- Swivels on a digit's base and carries the first sensed crank of its linkage.
- Datum: swing axis at the base's top, z = 0; x to the fingertip, y to the sensor.
- Base: its upper bearing stands proud under the yoke, 10.3 mm across its flange, up to z 1. The flange doesn't turn with the yoke.
- Hub: metal, 7 mm knurled outside, top at z 4. An M2 thread opens upward inside it; clamp load 200 N.
- Crank: turns about a y axis at z 13. Its hub is 10.6 mm across, from y −3.5 to 1.5. Its 4.6 mm shank leaves toward +x, and must swing to 50° below the level and stop there. On the thumb the yoke stands turned round: the shank leaves toward −x and sinks only 7° below the level.
- Bearings: 3 × 7 × 3 mm, outer face at y −7; 4 × 7 × 2.5 mm, outer face at y 4.5; both flanged.
- Axle: turns with the crank and goes in from the sensor's side. It ends in a magnet's cup, 5.4 mm across, from y 4.9 to 6.5.
- Sensor board: 10 × 10 × 0.8 mm, inner face at y 8.2, under a separate cover. Its 1.2 mm lead, with a 2 mm collar, leaves toward −x.
- Load: 20 N along y on the crank, 33 mm from its axis.
- Room: the next swing axis is 23.5 mm aside.
- 1,500 a year.

Side load on the crank becomes a couple on its bearings: 20 × 33 / 8.75 = 75 N each. A 3 mm cheek on one side and a sensor pod on the other, joined by a floor, carry it in printed PA12.

- **Alignment:** both bearings are 7 mm outside, so one reamer goes through both seats.
- **Hub joint:** the hub presses into a 7 mm recess. A screw and a 5 mm washer clamp 1.3 mm of nylon on its top; 200 N over 15.8 mm² is 13 MPa. The washer sits in a counterbore, so the screw's head stays under the turning crank.
- **Stop:** a sloped cut at the floor's +x edge catches the shank at 50°.
- **Sensor:** an 11.8 mm square spigot holds the board in a pocket centred on the bearings, and gives the cover its place. A round-bottomed bed takes the lead's collar.
- **Pod:** 18 × 19 mm, with cut lower corners and two small ears.

The part in FreeCAD (millimetres):

```python
"""Yoke. It is pressed on its hub's knurl, and a screw and washer clamp it on the hub's wide top"""

import math

import FreeCAD as App
import Part
from FreeCAD import Vector

# bearings: outside, width, flange, lip
F683 = (7, 3, 8.1, 0.8)
MF74 = (7, 2.5, 8.2, 0.6)
M2_CLEAR = 2.2
M2_HEAD_ROOM = 4.4
PLAIN_WASHER_D = 5
LEAD_IN = 0.3
PRESS = 0.06
CRANK = 33
SHANK = 4.6
EDGE_R = 0.4
PRINTED_PLAY = 0.3
GLUE = 0.05
CHEEK_Y, CHEEK_T, CHEEK_W, CHEEK_TOP, CHEEK_R = -7, 3, 12, 6.5, 4
POD_BOSS_Y = 2
POD_BOSS_D = 9.6
POD_Y = 3.5
SEAM_Y = 4.5
BOARD_Y = 8.2
CLEVIS_FLOOR, CLEVIS_BEVEL = 6.2, 2  # under the crank's axis
ENCODER_T = 0.8
ENCODER_R = 1.5
POCKET = 10.3
SPIGOT = 11.8
CHIP_ROOM = 8.8
COLLAR_D = 2
YOKE_AXIS, YOKE_FOOT = 13, 1.8
YOKE_HUB_D, YOKE_HUB_TOP, YOKE_SEAT = 7, 4, 5.3  # the yoke is clamped between its metal hub's top and the washer on YOKE_SEAT
CRANK_STOP = 50  # so far under the level the crank lands on the yoke's floor, short of the linkage's dead centre
YOKE_POD_W, YOKE_POD_TOP, YOKE_POD_LOW, YOKE_POD_R, YOKE_POD_CUT, EAR, EAR_H = 18, 8.5, 10.5, 3.5, 4.5, 2.2, 4.6


def along(profile, y, amount):
    """A profile drawn in XY, stood up across the digit at y and extruded toward -y."""
    place = App.Placement(Vector(0, y, 0), App.Rotation(Vector(1, 0, 0), 90))
    return profile.extrude(Vector(0, 0, amount)).transformed(place.toMatrix())


def across(y):
    """A pivot's frame: its z points to +y, the sensor's side."""
    return App.Placement(Vector(0, y, 0), App.Rotation(Vector(1, 0, 0), -90))


FLIP = App.Placement(Vector(0, 0, 0), App.Rotation(Vector(1, 0, 0), 180))


def rounded(*corners):
    """A face through the corners (x, y, r), each rounded with its radius r."""
    points = [Vector(x, y, 0) for x, y, r in corners]
    arcs = []
    for i, (x, y, r) in enumerate(corners):
        p = points[i]
        if r == 0:
            arcs.append((p, None, p))
            continue
        a = (points[i - 1] - p).normalize()
        b = (points[(i + 1) % len(points)] - p).normalize()
        half = a.getAngle(b) / 2
        reach = r / math.tan(half)
        middle = p + (a + b).normalize() * (r / math.sin(half) - r)
        arcs.append((p + a * reach, middle, p + b * reach))
    edges = []
    for i, (start, middle, end) in enumerate(arcs):
        if middle is not None:
            edges.append(Part.Arc(start, middle, end).toShape())
        edges.append(Part.LineSegment(end, arcs[(i + 1) % len(arcs)][0]).toShape())
    return Part.Face(Part.Wire(edges))


def rounded_rectangle(width, height, r):
    x, y = width / 2, height / 2
    return rounded((-x, -y, r), (x, -y, r), (x, y, r), (-x, y, r))


def turned(*profile):
    """A solid of revolution about z, through the points (r, z)."""
    points = [Vector(r, 0, z) for r, z in profile]
    face = Part.Face(Part.makePolygon(points + points[:1]))
    return face.revolve(Vector(0, 0, 0), Vector(0, 0, 1), 360)


def bore(d, depth, counter=0, counter_depth=0):
    """The room of a hole down from z = 0, with its lead-in and any counterbore."""
    mouth = [(counter / 2, 0), (counter / 2, -counter_depth)] if counter else []
    return turned((0, 0), *mouth, (d / 2 + LEAD_IN, -counter_depth), (d / 2, -counter_depth - LEAD_IN), (d / 2, -depth), (0, -depth))


def seat(bearing):
    """The room of a flanged bearing that lies flush with z = 0."""
    outside, width, flange, lip = bearing
    return bore(outside - PRESS, width, flange + PRINTED_PLAY, lip)


def screw_way(depth, head_depth, head=M2_HEAD_ROOM, clear=M2_CLEAR):
    return turned((0, 0), (head / 2, 0), (head / 2, -head_depth), (clear / 2, -head_depth), (clear / 2, -depth), (0, -depth))


def yoke_pod(y, amount):
    half = YOKE_POD_W / 2
    flat = half - YOKE_POD_CUT
    body = rounded(
        (-flat, -YOKE_POD_LOW, YOKE_POD_R),
        (flat, -YOKE_POD_LOW, YOKE_POD_R),
        (half, -YOKE_POD_LOW + YOKE_POD_CUT, YOKE_POD_R),
        (half, YOKE_POD_TOP, YOKE_POD_R),
        (-half, YOKE_POD_TOP, YOKE_POD_R),
        (-half, -YOKE_POD_LOW + YOKE_POD_CUT, YOKE_POD_R),
    )
    ears = rounded_rectangle(2 * (half + EAR), EAR_H, 0.6)
    return along(body, y, amount).fuse(along(ears, y, amount)).removeSplitter()


LEAD_Y = BOARD_Y - COLLAR_D / 2  # where a lead leaves its pod


def notch(width):
    """A round-bottomed notch about the lead, open toward +y."""
    r = width / 2
    end = LEAD_Y + 2 * COLLAR_D
    a, b = Vector(0, end, -r), Vector(0, LEAD_Y, -r)
    c, d = Vector(0, LEAD_Y, r), Vector(0, end, r)
    return Part.Face(Part.Wire([
        Part.LineSegment(a, b).toShape(),
        Part.Arc(b, Vector(0, LEAD_Y - r, 0), c).toShape(),
        Part.LineSegment(c, d).toShape(),
        Part.LineSegment(d, a).toShape(),
    ]))


def clevis(pod, low):
    """Cheek, floor and pod wall, down to low under the axis. The spigot centres board and cap on the bearing"""
    half = CHEEK_W / 2
    cheek = along(
        rounded((-half, -low, CLEVIS_BEVEL), (half, -low, CLEVIS_BEVEL), (half, CHEEK_TOP, CHEEK_R), (-half, CHEEK_TOP, CHEEK_R)),
        CHEEK_Y + CHEEK_T,
        CHEEK_T,
    )
    cheek = cheek.makeFillet(EDGE_R, [e for e in cheek.Edges if abs(e.CenterOfMass.y - CHEEK_Y) < 1e-5])
    floor = along(
        rounded(
            (-half, -low, CLEVIS_BEVEL),
            (half, -low, CLEVIS_BEVEL),
            (half, -CLEVIS_FLOOR - CLEVIS_BEVEL, 0),
            (half - CLEVIS_BEVEL, -CLEVIS_FLOOR, 0),
            (-half + CLEVIS_BEVEL, -CLEVIS_FLOOR, 0),
            (-half, -CLEVIS_FLOOR - CLEVIS_BEVEL, 0),
        ),
        SEAM_Y,
        SEAM_Y - CHEEK_Y - CHEEK_T,
    )
    boss = Part.makeCylinder(POD_BOSS_D / 2, POD_Y - POD_BOSS_Y, Vector(0, POD_BOSS_Y, 0), Vector(0, 1, 0))

    top = BOARD_Y + ENCODER_T
    spigot = along(rounded_rectangle(SPIGOT, SPIGOT, ENCODER_R + 0.8), top, top - SEAM_Y)
    spigot = spigot.cut(along(rounded_rectangle(CHIP_ROOM, CHIP_ROOM, ENCODER_R), top, top - SEAM_Y))
    spigot = spigot.cut(along(rounded_rectangle(POCKET, POCKET, ENCODER_R), top, ENCODER_T))
    # the bed of the lead's collar
    spigot = spigot.cut(notch(COLLAR_D + 2 * GLUE).extrude(Vector(-SPIGOT, 0, 0)))

    fork = cheek.fuse(floor).fuse(pod).fuse(boss).fuse(spigot).removeSplitter()
    fork = fork.cut(seat(MF74).transformed(across(SEAM_Y).toMatrix()))
    return fork.cut(seat(F683).transformed((across(CHEEK_Y) * FLIP).toMatrix()))


floor = YOKE_AXIS - CLEVIS_FLOOR
yoke = clevis(yoke_pod(SEAM_Y, SEAM_Y - POD_Y), YOKE_AXIS - YOKE_FOOT).translated(Vector(0, 0, YOKE_AXIS))

crank_room = Part.makeBox(
    CRANK, POD_BOSS_Y - CHEEK_Y - CHEEK_T, SHANK, Vector(CLEVIS_FLOOR, CHEEK_Y + CHEEK_T, -SHANK / 2)
)
crank_room = crank_room.rotated(Vector(0, 0, 0), Vector(0, 1, 0), CRANK_STOP).translated(Vector(0, 0, YOKE_AXIS))
yoke = yoke.cut(crank_room)

hub_place = App.Placement(Vector(0, 0, YOKE_FOOT), App.Rotation()) * FLIP
yoke = yoke.cut(bore(YOKE_HUB_D, YOKE_HUB_TOP - YOKE_FOOT).transformed(hub_place.toMatrix()))
screw_room = screw_way(floor - YOKE_HUB_TOP, floor - YOKE_SEAT, PLAIN_WASHER_D + PRINTED_PLAY)
yoke = yoke.cut(screw_room.translated(Vector(0, 0, floor)))

result = yoke.removeSplitter()
Part.show(result)
```
